Inside a radar case, two antennas have to be placed on the plastic floor, and the metal hoods over them need something to stand on. The floor's flat area is 307 x 247 mm with corners of about 13 mm radius, and nothing may be screwed through it. From its centre, the antenna boards lie flat at x = ±90, each 96 mm along x by 196 along y, with corners of 2 mm radius. Each hood has two 2 mm thick feet, 6 mm above the floor. They have 4 mm holes for M3 screws at 32 mm either side of the antenna's middle, y = ±114, and a 5.3 mm locating notch at y = ±116. Hoods, deck and battery weigh about 1.7 kg, or 50 N in a 3 g landing. No metal may lie under the antennas. Thirty a year.

The floor can't be drilled, so one frame is glued to it and carries everything else. It is printed in PA12, which doesn't conduct and lets thin sheet, raised seats and pegs come as one piece.

The frame is 304 x 244 mm and fills the floor's flat to 1.5 mm a side, so the case itself centres it. Two windows of 97 x 197 mm leave 0.5 mm round each antenna board. A third window in the middle saves weight. The sheet is only 2 mm thick, as the floor supports it.

Under the hoods' feet it rises to four seats, 76 x 14 mm and 6 mm high. Each takes about 13 N in a hard landing. Two 4 mm holes in each seat hold heat-set M3 inserts, since the hoods come off for service and threads in nylon would wear. These are the only metal, and they lie beyond the antennas' ends.

A 5 mm peg on each seat enters the foot's notch and lines up the screws. It stands 4 mm high, 2 mm above the foot, with a chamfered tip.

CAD program (FreeCAD, mm):

```python
"""Floor frame."""

import FreeCAD as App
import Part
from FreeCAD import Vector

ANTENNA_X = 90
ANTENNA = (96, 196)
HOOD = (104, 206)
HOOD_T = 2
FLOOR_FRAME, FLOOR_FRAME_R, FLOOR_FRAME_T, FLOOR_SEAT_H = (304, 244), 13, 2, 6  # fills the flat of the tub's floor; the hoods are screwed to its four seats
FOOT_SCREWS = [(x * 32, y * 114) for x in (1, -1) for y in (1, -1)]
FOOT_PEG = 5
FOOT_PEG_Y = 116
INSERT_D = 4
CORNERS = ((1, 1), (-1, 1), (-1, -1), (1, -1))


def rounded_box(width, depth, r, height, x=0, y=0):
    """A box with rounded upright edges, centred on x, y and standing on z = 0."""
    box = Part.makeBox(width, depth, height, Vector(x - width / 2, y - depth / 2, 0))
    return box.makeFillet(r, [e for e in box.Edges if e.BoundBox.ZLength > height / 2])


HOOD_END_W = HOOD[0] - 8 * HOOD_T
FLOOR_INSERTS = [(way * ANTENNA_X + x, y) for way in (1, -1) for x, y in FOOT_SCREWS]

seat_y = (HOOD[1] + FLOOR_FRAME[1]) / 4
frame = rounded_box(*FLOOR_FRAME, FLOOR_FRAME_R, FLOOR_FRAME_T)
windows = [rounded_box(2 * ANTENNA_X - ANTENNA[0] - 16, HOOD[1] + 16, 8, FLOOR_FRAME_T)]
for way in (1, -1):
    windows.append(rounded_box(ANTENNA[0] + 1, ANTENNA[1] + 1, 2, FLOOR_FRAME_T, way * ANTENNA_X))
frame = frame.cut(windows)

seats = [rounded_box(HOOD_END_W - 12, 14, 4, FLOOR_SEAT_H, x * ANTENNA_X, y * seat_y) for x, y in CORNERS]
pegs = [
    Part.makeCylinder(FOOT_PEG / 2, 2 * HOOD_T, Vector(x * ANTENNA_X, y * FOOT_PEG_Y, FLOOR_SEAT_H))
    for x, y in CORNERS
]
frame = frame.multiFuse(seats + pegs).removeSplitter()

top = FLOOR_SEAT_H + 2 * HOOD_T
frame = frame.makeChamfer(1, [e for e in frame.Edges if e.CenterOfMass.z > top - 0.01])

holes = [Part.makeCylinder(INSERT_D / 2, FLOOR_SEAT_H, Vector(x, y, 0)) for x, y in FLOOR_INSERTS]
result = frame.cut(holes)
Part.show(result)
```
